Background: a lifting chain runs over a sheave near the top of a mast's moving frame. This upright plate holds the sheave's axle and joins the frame's rail to its cross members. Each mast has one per side, so 240 a year.

Datum: the plate's inboard face, the rail's rear face, and the top of the lower cross member.
- Upper cross member: underside at 2,120 mm, reaching 99 mm behind the rail.
- A lattice web bears on the plate's rear edge, 69 mm behind the rail, up to 1,570 mm.
- A cross plate meets the inboard face from 69 to 94 mm behind the rail, 2,025 to 2,120 mm up.
- Sheave axle: 35 mm, at 67 mm behind and 1,895 mm up. The chain runs 24 mm inboard and loads the axle with 20 kN downward.
- A chain keeper is welded inboard, 35 mm to either side of the axle and up to 94 mm above it.
- A ram 73 mm in diameter stands outboard, its axis 66 mm out and 57 mm behind.

The rail, the web and the cross members are welded on, and the axle needs a hole in a stiff place. One S355 plate, laser-cut to 2,120 mm long, does all of it and replaces a separate bracket.

Thickness is limited outboard: the ram's surface is 29.5 mm from the datum face. At 25 mm the plate clears it by 4.5 mm.

The chain's 20 kN acts 36.5 mm from the plate's middle, which is 0.73 kN m of sideways bending. The weakest section, 69 mm deep just below the sheave, would see 102 MPa even if it took all of it alone.

Below the sheave the plate is only 69 mm deep, which sets the lattice web at its distance. It widens to 48 mm behind the axle, where the keeper also finds its seat, then tapers to the upper member's 99 mm. The 35.4 mm hole lets the axle slide in before welding.

The part in CadQuery (millimetres):

```python
"""Sheave plate.

x runs to the rear, y up, and z outboard from the inboard face.
The rail's rear face is at x = 108, and the top of the lower cross member at y = 200.
"""

import cadquery as cq

RAIL_D = 120
STAGGER = 12
MIDDLE_Y, INNER_Y = (RAIL_D / 2 - k * STAGGER for k in (1, 2))
MIDDLE_BACK, INNER_BACK = (y + RAIL_D / 2 for y in (MIDDLE_Y, INNER_Y))
STUB_COLLAR = 9
SIDE_INSET = 3
SIDE_T = 35
SIDE_REACH = SIDE_T + STUB_COLLAR - SIDE_INSET  # from the back of a frame to the front of the post that guides it
MAST_TOP_T = 25
POST_D = 40
MIDDLE_WEB_Y = INNER_BACK + SIDE_REACH + POST_D
BRIDGE_REAR, LOW_BRIDGE_Z, HIGH_BRIDGE_Z = 207, 160, 2320
LOW_BRIDGE_TOP = LOW_BRIDGE_Z + 40
PIN_D = 35
MAIN_SHEAVE = (342, 175, 2095)


_, y, z = MAIN_SHEAVE
plate = (
    cq.Workplane("XY")
    .polyline([
        (MIDDLE_BACK, LOW_BRIDGE_TOP),
        (MIDDLE_WEB_Y, LOW_BRIDGE_TOP),
        (MIDDLE_WEB_Y, z - 110),
        (y + 48, z - 45),
        (y + 48, z + 90),
        (BRIDGE_REAR, HIGH_BRIDGE_Z),
        (MIDDLE_BACK, HIGH_BRIDGE_Z),
    ])
    .close()
    .moveTo(y, z)
    .circle((PIN_D + 0.4) / 2)
    .extrude(MAST_TOP_T)
)
for u, v, radius in ((MIDDLE_WEB_Y, z - 110, 30), (y + 48, z - 45, 25), (y + 48, z + 90, 25)):
    corner = cq.selectors.NearestToPointSelector((u, v, MAST_TOP_T / 2))
    plate = plate.edges("|Z").edges(corner).fillet(radius)

result = plate
```
